- Holds and guides a sprung slider at the left end of a lockable rack cover, and seats that end on the chassis.
- Datum: centre of the cover's front face; x right, y up, depth backwards. The steel's back is at depth 1.2.
- Studs, 5 mm diameter, ending at depth 10.9: (−214.5, ±25), (−171, ±21), (−119, 0). Screw collars of 7.5 mm seat on them.
- Lock barrel at (−146.7, 0): 12 mm, flats 10.7 mm apart, to depth 12. Its cam must meet the slider within 0.5 mm.
- Slider: bolts at y = ±36.3, 6 mm square, depth 17.2 to 23.2, through the end at x = −221; bar's back at x = −181.5; nose for the cam 7 mm wide at y = 0, ending at x = −162.4; travel 6 mm to the right, both ends stopped here.
- Springs, 5 mm: y = ±14, depth 4.7, ending at x = −146.9.
- Chassis seat: depth 28, x beyond −213.5; ear at −221.5.
- Cover's bottom flange: leans in, its inside at y = −27.2 at depth 16; trimmed from there at x = −163 to depth 7 at x = −171.
- Pull: 75 N backwards per bolt.
- Air must pass. 50,000 a year.

The gap between cam and slider is the tight one, so the lock's barrel locates the housing, with 0.1 mm a side. The stud holes are 5.8 mm and only float.

It is moulded in PC-ABS V0, open to the back. The 2.8 mm floor ends flush with the studs, so the collars clamp steel; pairs of 1.5 mm legs stand on the cover. The collars overlap the floor by 18 mm² each: 75 N gives 4 MPa.

Each bolt runs in a channel closed behind by 4.5 mm of pad, which takes its pull. A 1.2 mm bridge in front of the bolt ties the pad's sides together and stops the slider at rest. The floor's edge at x = −175.5 stops the bar after 6 mm. The channels are cored from front and back, so the tool needs no slide.

The pads land at depth 28, with 2 mm bevels to find the ear. Two pockets hold the springs, and openings in the floor pass air.

The part in CadQuery (millimetres):

```python
"""Latch housing. The lock's barrel locates it. Its pads take the bolts' pull, and its floor's edge ends the slider's stroke.
Z points forwards from the cover's front face, so depths are negative here."""

from math import radians, tan
import cadquery as cq

HEIGHT = 87
SHEET = 1.2
FLARE = 26
RISE = tan(radians(FLARE))
WINDOW_KNEE = 194.5
BADGE_X = -119
LOCK_X = -146.7
LOCK_FIT = 0.2
LOCK_D = 12
LOCK_FLATS = 10.7
CAM_R = 15.5
STANDOFF_L = 9.7
STANDOFF_HOLE, SCREW_ROOM, LEG_L = 5.8, 8.4, 7.2  # a leg on each side of a standoff stands on the shell
WALL, RIB, FLOOR_T, DRAFT, PLAY, ROOT_R = 1.8, 1.5, 2.8, 0.5, 0.3, 0.5
FLOOR_BACK = -SHEET - STANDOFF_L
FLOOR = FLOOR_BACK + FLOOR_T
TRAY_END, TRAY_HALF, TRAY_FLARE_X, TRAY_IN, TRAY_WINDOW, LUG_REACH, RIM_GAP = 220.8, 41.4, 189.2, 171, 210.9, 0.8, 53
TAIL_LOW = -26.5  # passes the bottom flange
SEAT, LEAD_IN, PAD_X, PAD_Y, PAD_W = -28, 2, 214.5, 29.2, 3.4  # two pads land on the chassis; their bevels find the ear
RIM_BACK = SEAT + LEAD_IN
END_SCREW_X, END_SCREW_Y, INNER_SCREW_Y = 214.5, 25, 21
HOUSING_SCREWS = [(-END_SCREW_X, END_SCREW_Y), (-END_SCREW_X, -END_SCREW_Y), (-TRAY_IN, INNER_SCREW_Y), (-TRAY_IN, -INNER_SCREW_Y), (BADGE_X, 0)]
HOUSING_TAIL = [(-TRAY_IN - 1.5, TAIL_LOW), (-133.5, TAIL_LOW), (-120, -11), (-99, -11),
                (-99, 11), (-120, 11), (-137.5, 31), (-TRAY_IN - 1.5, 31)]
AIR_OPENING = [(-157, 20), (-140, 20), (-140, 12), (-128, 12), (-138, 24), (-157, 24)]
HOUSING_LUGS = [(END_SCREW_Y, 5), (0, 12), (-END_SCREW_Y, 5)]  # middle and width of the tabs along the window's edge
CATCH = -17.2  # front face of bolts
STROKE = 6
BAR_X = -188.5
BAR_BACK = -181.5
NOSE_W, NOSE_GAP = 7, 0.2  # the draft adds 0.1 to the gap at the cam
NOSE_X = LOCK_X - CAM_R - NOSE_GAP
BOLT_LAND = 0.5
RAMP = 5.5
BOLT_BACK = CATCH - BOLT_LAND - RAMP
BRIDGE = 1.2  # in front of each bolt; it ties the pad's two sides together, and stops the slider at rest
BRIDGE_GAP = 1  # the bolts' tips leave the bridges at full stroke, and clear them on the way back wherever the slider rides
BRIDGE_BACK = CATCH + BRIDGE_GAP
HEEL_X = BRIDGE - TRAY_END + (FLOOR - BRIDGE_BACK) * tan(radians(DRAFT))
SPRING_Y = 14
SPRING_D = 5
SPRING_FITTED = 18
CUP_L, POCKET_L, POCKET_H, POCKET_W = 2.5, 9, 6, SPRING_D + 2 * PLAY  # each spring lies in a cup of the slider and a pocket of the housing
SPRING_X = NOSE_X - CUP_L
SPRING_END = SPRING_X + SPRING_FITTED


def both_sides(upper):
    """An outline from its upper half, anticlockwise."""
    return upper + [(x, -y) for x, y in reversed(upper)]


TRAY_CORNERS = both_sides([(-TRAY_IN, TRAY_HALF - (TRAY_FLARE_X - TRAY_IN) * RISE),
                           (-TRAY_FLARE_X, TRAY_HALF), (-TRAY_END, TRAY_HALF)])


def level(z):
    return cq.Workplane("XY", origin=(0, 0, z))


def rounded(corners, radius):
    return cq.Sketch().polygon([*corners, corners[0]]).vertices().fillet(radius)


def double_d(diameter, flats):
    return cq.Sketch().circle(diameter / 2).rect(diameter + 1, flats, mode="i")


def beside(screws):
    """Centres of the ribs above and below each screw."""
    return [(x, y + side * (SCREW_ROOM + RIB) / 2) for x, y in screws for side in (1, -1)]


def tray(opening, tail, lugs, screws):
    """A floor on legs, and behind it a rim and two pads that stand above all else."""
    outline = rounded(TRAY_CORNERS, 1)

    # pads
    pad = (
        cq.Sketch()
        .polygon([(-PAD_X, PAD_Y), (-PAD_X, TRAY_HALF), (-TRAY_END, TRAY_HALF), (-TRAY_END, PAD_Y), (-PAD_X, PAD_Y)])
        .vertices("<X and >Y")
        .fillet(1)
    )
    pads = (
        level(FLOOR_BACK)
        .placeSketch(pad)
        .extrude(SEAT - FLOOR_BACK, taper=DRAFT)
        .mirror("XZ", union=True)
    )

    # rim, with ribs beside the end screws
    depth = FLOOR_BACK - RIM_BACK
    thinning = depth * tan(radians(DRAFT))  # of each side of the rim, at its back
    inside = (
        level(RIM_BACK)
        .polyline(TRAY_CORNERS)
        .close()
        .offset2D(thinning - WALL)
        .extrude(depth, taper=DRAFT)
    )
    gap = (
        level(RIM_BACK)
        .center(-TRAY_IN, 0)
        .rect(3 * WALL, RIM_GAP + 2 * thinning)
        .extrude(depth, taper=DRAFT)
    )
    ribs = (
        level(FLOOR_BACK)
        .pushPoints([(-(PAD_X + TRAY_END) / 2, y) for _, y in beside(screws[:2]) if abs(y) < PAD_Y])
        .rect(TRAY_END - PAD_X, RIB)
        .extrude(-depth, taper=DRAFT)
    )
    rim = (
        level(FLOOR_BACK)
        .placeSketch(outline)
        .extrude(-depth, taper=DRAFT)
        .cut(inside)
        .cut(gap)
        .union(ribs)
    )

    # from the side: the pads' bevels, and the rim getting shallower towards the right
    side = (
        cq.Workplane("XZ")
        .polyline([(-x, z) for x, z in ((0, 0), (0, CATCH), (WINDOW_KNEE, CATCH), (PAD_X - 1, RIM_BACK), (PAD_X - 1, SEAT),
                                        (TRAY_END - LEAD_IN, SEAT), (TRAY_END + 1, RIM_BACK + 1), (TRAY_END + 1, 0))])
        .close()
        .extrude(HEIGHT, both=True)
    )
    back = rim.union(pads).intersect(side)

    # floor
    floor = (
        level(FLOOR)
        .placeSketch(outline)
        .extrude(-FLOOR_T)
        .union(level(FLOOR).placeSketch(rounded(tail, WALL / 2)).extrude(-FLOOR_T))
        .cut(opening)
    )
    for y, width in lugs:
        floor = floor.union(
            level(FLOOR)
            .center(-TRAY_WINDOW, y)
            .rect(2 * LUG_REACH, width)
            .extrude(-FLOOR_T)
            .edges("|Z")
            .fillet(ROOT_R)
        )
    floor = floor.cut(level(FLOOR).pushPoints(screws).circle(STANDOFF_HOLE / 2).extrude(-FLOOR_T))

    # legs
    legs = level(FLOOR).pushPoints(beside(screws)).rect(LEG_L, RIB).extrude(-SHEET - FLOOR, taper=DRAFT)
    return floor.union(back).union(legs)


def bolt_channels(x0, x1, start, end):
    """Room for the two bolts in the housing's pads, cored from one depth to the other."""
    y0, y1 = PAD_Y + PAD_W, TRAY_HALF - WALL
    return (
        level(start)
        .polyline([(x0, y0), (x1, y0), (x1, y1), (x0, y1)])
        .close()
        .extrude(end - start, taper=DRAFT)
        .edges("|X")
        .filter(lambda e: abs(e.Center().z - end) < 0.1)
        .fillet(0.8)
        .mirror("XZ", union=True)
    )


# for the slider's arms, bar and nose
window = cq.Workplane("XY", origin=(-TRAY_WINDOW, 0, FLOOR_BACK)).box(
    TRAY_WINDOW + BAR_BACK + STROKE, HEIGHT, FLOOR_T, centered=(False, True, False)
)
nose = (
    cq.Workplane("XY", origin=(BAR_X + STROKE + PLAY, 0, FLOOR_BACK))
    .box(NOSE_X - BAR_X, NOSE_W + 2 * PLAY, FLOOR_T, centered=(False, True, False))
    .edges("|Z")
    .fillet(ROOT_R)
)
opening = (
    level(FLOOR)
    .polyline(TRAY_CORNERS)
    .close()
    .offset2D(-WALL)
    .extrude(-FLOOR_T)
    .intersect(window)
    .union(nose)
)

housing = (
    tray(opening, HOUSING_TAIL, HOUSING_LUGS, HOUSING_SCREWS)
    .cut(bolt_channels(BRIDGE - TRAY_END, 1 - TRAY_WINDOW, FLOOR, BOLT_BACK - PLAY))
    .cut(bolt_channels(-TRAY_END - 1, HEEL_X + PLAY, SEAT, BRIDGE_BACK))  # behind the bridges
)

air = level(FLOOR).placeSketch(rounded(AIR_OPENING, WALL / 2)).extrude(-FLOOR_T).mirror("XZ", union=True)
lock = (
    cq.Workplane("XY", origin=(LOCK_X, 0, FLOOR))
    .placeSketch(double_d(LOCK_D + LOCK_FIT, LOCK_FLATS + LOCK_FIT))
    .extrude(-FLOOR_T)
)
housing = housing.cut(air).cut(lock)

# a pocket for the end of each spring
widening = POCKET_H * tan(radians(DRAFT))
spring_room = (
    level(FLOOR + POCKET_H)
    .center(SPRING_END - POCKET_L, SPRING_Y)
    .rect(2 * (POCKET_L + widening), POCKET_W + 2 * widening)
    .extrude(-POCKET_H, taper=DRAFT)
)
pockets = (
    level(FLOOR)
    .center(SPRING_END + (WALL - POCKET_L) / 2, SPRING_Y)
    .rect(POCKET_L + WALL, POCKET_W + 2 * RIB)
    .extrude(POCKET_H, taper=DRAFT)
    .cut(spring_room)
    .mirror("XZ", union=True)
)

result = housing.union(pockets)
```
